The rubber foot of a plug-in surge arrester needs a hard cover that survives knocks and flooded cable cellars.

Heights from the cover's underside, angles from the front-to-rear axis:
- The foot is 79.4 mm across, its bottom edge rounded to 1.6 mm, with a soft bead standing out 0.6 mm about 7 mm up.
- An M10 earth stud passes through the centre. A thin nut, 16 mm over flats, clamps the cover against a flat aluminium electrode 42 mm across.
- Six gas ducts, 10 mm across, open in the foot on a 59 mm circle, at 30° and every 60° after. They must stay open.
- The earthed rubber skin ends 41 mm up. Leave at least 25 mm of bare rubber below it, so that leakage over the housing can be measured separately.
- Someone may push the rim sideways with 200 N.
- In a fault, current also passes from electrode to nut through the cover.

6,000 are needed each year.

Stainless steel 304 handles the wet cellar without plating, and a shallow cup suits stamping at 6,000 a year. I blank it from 0.8 mm strip, draw it, trim the rim and pierce the holes.

The inside is 79.4 mm, the same as the foot, so the soft bead is squeezed and grips the wall. The cup is 12 mm high. That covers the bead and still leaves 29 mm of bare rubber below the skin. A 1.6 mm inside radius lets the metal draw without tearing and follows a rounded foot.

The 10.5 mm centre hole clears the stud while leaving steel under the nut, so the floor is clamped flat between nut and electrode. That short path through thin sheet also helps carry fault current. Six 10 mm holes match the ducts in size, circle and angle, so the cover doesn't throttle the gas.

The part in CadQuery (millimetres):

```python
"""Bottom cap."""

import cadquery as cq

CAP_D, CAP_H, CAP_T, CAP_R = 81, 12, 0.8, 1.6
STUD_HOLE_D = 10.5
VENTS = 6
DUCT_D = 10
DUCT_CIRCLE_D = 59
VENT_ANGLE = 180 / VENTS  # the first hole, from the front-to-rear axis (X)

outer, inner, hole = CAP_D / 2, CAP_D / 2 - CAP_T, STUD_HOLE_D / 2
cap = (
    cq.Workplane("XZ")
    .moveTo(hole, 0)
    .lineTo(outer - CAP_R - CAP_T, 0)
    .tangentArcPoint((outer, CAP_R + CAP_T), relative=False)
    .lineTo(outer, CAP_H)
    .lineTo(inner, CAP_H)
    .lineTo(inner, CAP_T + CAP_R)
    .tangentArcPoint((inner - CAP_R, CAP_T), relative=False)
    .lineTo(hole, CAP_T)
    .close()
    .revolve(360, (0, 0), (0, 1))
)
vents = (
    cq.Workplane("XY")
    .polarArray(DUCT_CIRCLE_D / 2, VENT_ANGLE, 360, VENTS)
    .circle(DUCT_D / 2)
    .extrude(CAP_H)
)

result = cap.cut(vents)
```
